At each end of a series string of battery cells, the full pack current of 10 A for 90 s has to pass from a single cell terminal into a circuit board. The board's underside lies 12.4 mm below the cell's axis and has a 1.3 x 8.7 mm slot directly under it, centred 0.15 mm outside the terminal plane, with a solder land reaching 10 mm inward below. There is 1 mm between terminal and case wall. Two go into every pack, which makes 40,000 a year.

All the current runs down the tail here, so the tail is nearly as wide as the head: 7 mm against 8 mm. In 0.3 mm copper that is 2.1 mm², or 4.8 A/mm². Uncooled copper at this density warms about 10 K in 90 s; steel would gain over 70 K.

The strip is bought nickel plated and cut flat in a compound die. The weld slit, 5 x 0.8 mm, stands upright, along the current, and leaves 2.16 mm² beside it, slightly more than the tail.

The tail passes the slot with 0.5 mm of play on each face. It is folded at 0.5 mm inner radius, and its 9 mm foot lies flat on the land for soldering.

The model, in FreeCAD:

```python
"""End strap. The origin is the middle of the cell's terminal; Y points up and Z out of the cell.

CELL_Z and BOARD_Z are heights in the pack, so their difference runs along Y here.
"""

import math

import FreeCAD as App
import Part
from FreeCAD import Vector

CELL_Z = 17.6
STRAP_T, STRAP_W, STRAP_R, SLIT_W, SLIT_L = 0.3, 8, 1, 0.8, 5
POWER_TAIL = 7
FOLD_R = 0.5
FOOT = 9
BOARD_Z = 5.2
FOLD_DROP = CELL_Z - BOARD_Z - FOLD_R
TOL = 0.01

half = STRAP_W / 2
tail = POWER_TAIL

pad = Part.makeBox(STRAP_W, STRAP_W, STRAP_T, Vector(-half, -half, 0))
corners = [
    e for e in pad.Edges
    if e.CenterOfMass.y > half - TOL and abs(e.CenterOfMass.x) > half - TOL
]
pad = pad.makeFillet(STRAP_R, corners)

# The tail's foot is folded onto a land under the board and soldered there, in sight and away from cell and case
x = -tail / 2
outer_r = FOLD_R + STRAP_T
foot_end = -FOLD_R - FOOT
diag = math.sqrt(0.5)

p1 = Vector(x, 0, 0)
p2 = Vector(x, -FOLD_DROP, 0)
inner_mid = Vector(x, -FOLD_DROP - FOLD_R * diag, -FOLD_R + FOLD_R * diag)
p3 = Vector(x, -FOLD_DROP - FOLD_R, -FOLD_R)
p4 = Vector(x, -FOLD_DROP - FOLD_R, foot_end)
p5 = Vector(x, -FOLD_DROP - outer_r, foot_end)
p6 = Vector(x, -FOLD_DROP - outer_r, -FOLD_R)
outer_mid = Vector(x, -FOLD_DROP - outer_r * diag, -FOLD_R + outer_r * diag)
p7 = Vector(x, -FOLD_DROP, STRAP_T)
p8 = Vector(x, 0, STRAP_T)

profile = Part.Wire([
    Part.LineSegment(p1, p2).toShape(),
    Part.Arc(p2, inner_mid, p3).toShape(),
    Part.LineSegment(p3, p4).toShape(),
    Part.LineSegment(p4, p5).toShape(),
    Part.LineSegment(p5, p6).toShape(),
    Part.Arc(p6, outer_mid, p7).toShape(),
    Part.LineSegment(p7, p8).toShape(),
    Part.LineSegment(p8, p1).toShape(),
])
folded_tail = Part.Face(profile).extrude(Vector(tail, 0, 0))
foot_corners = [
    e for e in folded_tail.Edges
    if e.CenterOfMass.z < foot_end + TOL and abs(e.CenterOfMass.x) > tail / 2 - TOL
]
folded_tail = folded_tail.makeFillet(0.5, foot_corners)

# The slit lets both halves of the head lie flat on the terminal for welding
r = SLIT_W / 2
s = SLIT_L / 2 - r
slit_wire = Part.Wire([
    Part.LineSegment(Vector(r, -s, 0), Vector(r, s, 0)).toShape(),
    Part.Arc(Vector(r, s, 0), Vector(0, s + r, 0), Vector(-r, s, 0)).toShape(),
    Part.LineSegment(Vector(-r, s, 0), Vector(-r, -s, 0)).toShape(),
    Part.Arc(Vector(-r, -s, 0), Vector(0, -s - r, 0), Vector(r, -s, 0)).toShape(),
])
slit = Part.Face(slit_wire).extrude(Vector(0, 0, STRAP_T))

strap = pad.fuse(folded_tail).removeSplitter()
shoulders = [
    e for e in strap.Edges
    if abs(e.CenterOfMass.y + half) < TOL and abs(e.CenterOfMass.z - STRAP_T / 2) < TOL
]
result = strap.makeFillet(0.2, shoulders).cut(slit)

Part.show(result)
```
